Twenty of these a year: a rail along each flank of a 49 kg swimming vehicle. Two people carry the vehicle by them, one on each side, and in the water they fend off pipe walls.

Take the middle of the rail's length as y 0 and the vehicle's centreline as x 0. Two solid end pieces, turned to suit the rail and welded to it, bolt under the deck. Their joint faces are centred at x 166.5, y ±369.5, in one level plane. Each points outward and toward the middle, at 45°. Their bolts are 772 mm apart.

The hull's side is at x 165, and a gloved hand needs at least 60 mm beside it. Don't go beyond x 275, because of the manhole. The lift is 240 N upward at the middle. Fresh water; the inside may flood.

A hand grip that also scrapes along concrete wants a round, tough tube. I use 316, 15.9 × 2.4 mm, which suits a hand and needs no coating.

The tube leaves both end pieces in line with their 45° faces and bends once at each end, on a 40 mm radius, into a straight run at x 243. That leaves 70 mm between tube and hull for a glove. Both halves are alike, so one part serves port and starboard.

For the lift I ignore any stiffness at the ends: 240 × 0.772 / 4 = 46 N m on 300 mm³ gives 154 MPa, against a yield of 205.

The tube floods through two 3 mm cross holes, each 55 mm from a bend's corner. They are drilled level. Under a vertical lift they then lie at mid-height, where bending puts almost no stress on the metal.

The part in CadQuery (millimetres):

```python
"""Side rail."""

import math
import cadquery as cq

TUBE_D = 15.875
TUBE_WALL = 2.4
RAIL_BEND_R = 40
DRAIN_D, DRAIN_AT = 3, 55  # holes that let the rails flood, from the first and the last bend
RAIL_X = 243
RAIL_HALF = 293
RAIL_LEG = 102
RAIL_END_L = 36

TUBE_LEG = RAIL_LEG - RAIL_END_L / math.sqrt(2)

bend = RAIL_BEND_R * math.tan(math.radians(22.5))  # from a corner to the ends of its arc
slant = bend / math.sqrt(2)

line = (
    cq.Workplane("XY")
    .moveTo(RAIL_X - TUBE_LEG, -RAIL_HALF - TUBE_LEG)
    .lineTo(RAIL_X - slant, -RAIL_HALF - slant)
    .tangentArcPoint((RAIL_X, -RAIL_HALF + bend), relative=False)
    .lineTo(RAIL_X, RAIL_HALF - bend)
    .tangentArcPoint((RAIL_X - slant, RAIL_HALF + slant), relative=False)
    .lineTo(RAIL_X - TUBE_LEG, RAIL_HALF + TUBE_LEG)
)

tube = (
    cq.Workplane(cq.Plane((RAIL_X - TUBE_LEG, -RAIL_HALF - TUBE_LEG, 0), (0, 0, 1), (1, 1, 0)))
    .circle(TUBE_D / 2)
    .circle(TUBE_D / 2 - TUBE_WALL)
    .sweep(line)
)

drains = (
    cq.Workplane("YZ", origin=(RAIL_X, 0, 0))
    .pushPoints([(-RAIL_HALF + DRAIN_AT, 0), (RAIL_HALF - DRAIN_AT, 0)])
    .circle(DRAIN_D / 2)
    .extrude(TUBE_D, both=True)
)

result = tube.cut(drains)
```
